Electrical parts of a barrier are to be wired on the bench and then go into the cabinet as one unit. Design what carries them.

- It hangs on four M6 studs on the cabinet's flat back wall, 136 mm apart across and 320 mm up, and lies directly on that wall.
- Free room: 185 mm wide and 370 mm high, between the motor, the side wall, the drive above and a crossbar below.
- It carries a control box of 150 x 110 mm, with two M4 lugs on a diagonal, upper left and lower right seen from the front, 100 mm across and 126 mm up; a 130 mm rail with two M4 fixings 110 mm apart, whose tallest device is 125 mm high; and two M4 cable clamps. Together about 1.2 kg.
- Metal parts must be earthed.
- Damp air.
- 1,000 a year.

The load is small, so the panel is a flat 2 mm plate, 160 x 340 mm with 5 mm corners. It fits the free room with 12 to 20 mm to spare at each edge. The control box takes the upper half and the rail the lower. The rail's fixings are 55 mm below the middle, so the tallest device clears the box.

Since the panel lies on the wall, nothing may stick out behind it. Six 4 mm holes therefore take pressed-in M4 studs with flush heads, and the box, the rail and the clamps are held by nuts, with no second hand needed behind. The four mounting holes are 7 mm, which gives the M6 studs half a millimetre all round.

I choose galvanised sheet, DX51D. It needs no paint, so the rail makes bare metal contact with it for earthing, and the zinc copes with damp. Laser cutting is the only operation before the studs go in.

CAD program (CadQuery, mm):

```python
"""Panel."""

import cadquery as cq

SHEET = 2
PANEL_W = 160
PANEL_H = 340
PANEL_STUDS = [(x, y) for x in (-68, 68) for y in (-160, 160)]
BOX_Y = 95
SITE_CABLE = 8
RAIL_Y = -55
MAINS_X = -45
CLIP_EAR, CLIP_Y, COMMAND_CLIP = 6, -140, (-70, 10)
BOX_LUGS = [(-50, 63), (50, -63)]
SMALL_STUDS = [(x, BOX_Y + y) for x, y in BOX_LUGS] + [
    (-55, RAIL_Y), (55, RAIL_Y), (MAINS_X + SITE_CABLE + CLIP_EAR, CLIP_Y), (COMMAND_CLIP[0], COMMAND_CLIP[1] + SITE_CABLE + CLIP_EAR)]
w = PANEL_W
h = PANEL_H
t = SHEET
r = 5

result = (
    cq.Workplane("XY")
    .rect(w, h)
    .extrude(t)
    .edges("|Z")
    .fillet(r)
    .pushPoints(PANEL_STUDS)
    .circle(7 / 2)
    .cutThruAll()
    .pushPoints(SMALL_STUDS)
    .circle(4 / 2)
    .cutThruAll()
)
```
